Above a mower's blades sit the cutting motor and the links that carry it. The part wanted here keeps clippings off them, and guards the blades from the side.

Datum: the cutter's axis at lawn level, with the cutter at its highest. Angles count from straight back.
- Three posts under the motor's cup, on a radius of 26 at 0, 120 and 240 degrees, end at z 73 with M3 threads.
- A round neck on the cup, 28 mm across, ends at z 76. Below it turns the blades' hub, whose 15 mm neck rises to z 75.
- The blades sweep a 200 mm circle at z 60. Their disc, 172 mm across, reaches z 67.5, and the hub's flange and screws z 69.
- Standing grass must reach the blades from front and rear. A finger must not.
- A caster turns close behind: stay within a radius of 112.
- Driving into a stump puts 120 N on the rim.
- Stones, wet grass, a hose.
- 60,000 a year.

One moulded dish does both jobs: a flat roof over the disc and a rim round the blades. PP with 30% glass sheds wet grass and stands up to stones.

The roof is 2.5 mm thick with its underside at z 70.5, so 1.5 mm stays free over the hub's flange. Twelve ribs on top stiffen it from near the posts out to the rim, where the stump pushes. The middle is open, 31 mm across, for the hub.

The rim is 4 mm thick. Its outer radius is 107.5 mm, and its inner face clears the blade tips by 3.5 mm. It reaches down to z 57, which is 3 mm below the blades, so nothing slides in level with them.

A closed rim would also press the grass down ahead of the cut. In front and behind, it is therefore a comb: 17 slots over 112 degrees at each end, 3.5 mm wide at the top and 6 mm high. Grass slips through, and a finger doesn't.

Fingers and stumps set the comb's sizes. A toddler's finger can be under 6 mm thick, an adult's fingertip squeezes into a slot of 8 mm, and the blade tips turn only 7.5 mm behind the rim's outside. ISO 13857 allows blades so close only behind slots of up to 4 mm; from 4 to 6 mm it asks for a distance of at least 10 mm. The slots are therefore 3.5 mm wide at the top, which their taper opens to 3.9 mm at the foot. A low stump can also put its 120 N on the tip of a single tooth, 6 mm long. Between 8 mm slots, in a rim as thin as the roof, a tooth would be 4.8 mm wide and 2.5 mm thick. That would make 120 x 6 / (4.8 x 2.5² / 6) = 144 MPa at its root, and this plastic bears about 80. Between 3.5 mm slots the teeth are 9.3 mm wide, and with the rim 4 mm thick the stress is 120 x 6 / (9.3 x 4² / 6) = 29 MPa. The slots leave only about a quarter of the comb open, so a trial cut must show that enough grass still gets through.

The part in FreeCAD (millimetres):

```python
"""Shield."""

import math
import FreeCAD as App
import Part
from FreeCAD import Vector


def tan(degrees):
    return math.tan(math.radians(degrees))


def polar(radius, degrees):
    return radius * math.cos(math.radians(degrees)), radius * math.sin(math.radians(degrees))


def circle_of(radius, count, start=0.0):
    return [polar(radius, start + 360 * k / count) for k in range(count)]


SKIN = 2.5  # thickness of the roof
RIM = 4  # thickness of the rim, so that a stump doesn't break a tooth of its comb
CUT_Z = 60
SHIELD_R, SHIELD_Z, SHIELD_SCREWS = 107.5, 73, circle_of(26, 3)
GUARD_Z, COMB_GAP, COMB_SLOTS, COMB_ARC = (CUT_Z - 3, CUT_Z + 3), 3.5, 17, 112  # the shield's rim reaches below the blades; in front and behind it is a comb


def oblong(x0, x1, y0, y1, z, grow=0.0):
    """A rectangle at height z, moved outward by grow."""
    x0, x1, y0, y1 = x0 - grow, x1 + grow, y0 - grow, y1 + grow
    return Part.makePolygon([Vector(x0, y0, z), Vector(x1, y0, z), Vector(x1, y1, z), Vector(x0, y1, z), Vector(x0, y0, z)])


def block(x0, x1, y0, y1, z0, z1, draft):
    """A rectangle drawn at z0 and raised or sunk to z1; it narrows on its way by draft."""
    grow = -abs(z1 - z0) * tan(draft)
    return Part.makeLoft([oblong(x0, x1, y0, y1, z0), oblong(x0, x1, y0, y1, z1, grow)], True, True)


def turned(corners):
    """A body of revolution about z, from corners (radius, z)."""
    points = [Vector(r, 0, z) for r, z in corners]
    return Part.Face(Part.makePolygon(points + points[:1])).revolve(Vector(0, 0, 0), Vector(0, 0, 1), 360)


def round_rim(shape, rim, radius):
    """Fillets the circular edge whose own radius is rim."""
    edges = [e for e in shape.Edges if isinstance(e.Curve, Part.Circle) and abs(e.Curve.Radius - rim) < 1e-4]
    return shape.makeFillet(radius, edges)


def rib(x0, x1, tip, root, wide=1.6):
    """A rib along x that is wide at its tip and thickens toward its root."""
    return block(x0, x1, -wide / 2, wide / 2, tip, root, -0.55)


def around(shape, degrees):
    """A copy of the shape, turned about z."""
    return shape.rotated(Vector(0, 0, 0), Vector(0, 0, 1), degrees)


top, under, (foot, waist) = SHIELD_Z, SHIELD_Z - SKIN, GUARD_Z

shield = turned([
    (15.5, under),
    (SHIELD_R - RIM - 1.5, under),
    (SHIELD_R - RIM, waist),
    (SHIELD_R - RIM + 0.1, foot),
    (SHIELD_R - 0.1, foot),
    (SHIELD_R, waist),
    (SHIELD_R - 2, top),
    (15.5, top),
])
shield = round_rim(shield, SHIELD_R - RIM - 1.5, 2)
shield = round_rim(shield, SHIELD_R - 2, 4)

one_rib = rib(36, SHIELD_R - 8, top + 3, top - 1)
shield = shield.multiFuse([around(one_rib, 15 + 30 * k) for k in range(12)]).removeSplitter()

slot = block(SHIELD_R - RIM - 1.5, SHIELD_R + 2, -COMB_GAP / 2, COMB_GAP / 2, waist, foot - 1, -2)
tools = []
for middle in (0, 180):  # the grass passes between the comb's teeth, and a finger doesn't
    for k in range(COMB_SLOTS):
        tools.append(around(slot, middle - COMB_ARC / 2 + k * COMB_ARC / (COMB_SLOTS - 1)))
tools += [Part.makeCylinder(3.4 / 2, SKIN, Vector(x, y, under)) for x, y in SHIELD_SCREWS]

result = shield.cut(tools)
Part.show(result)
```
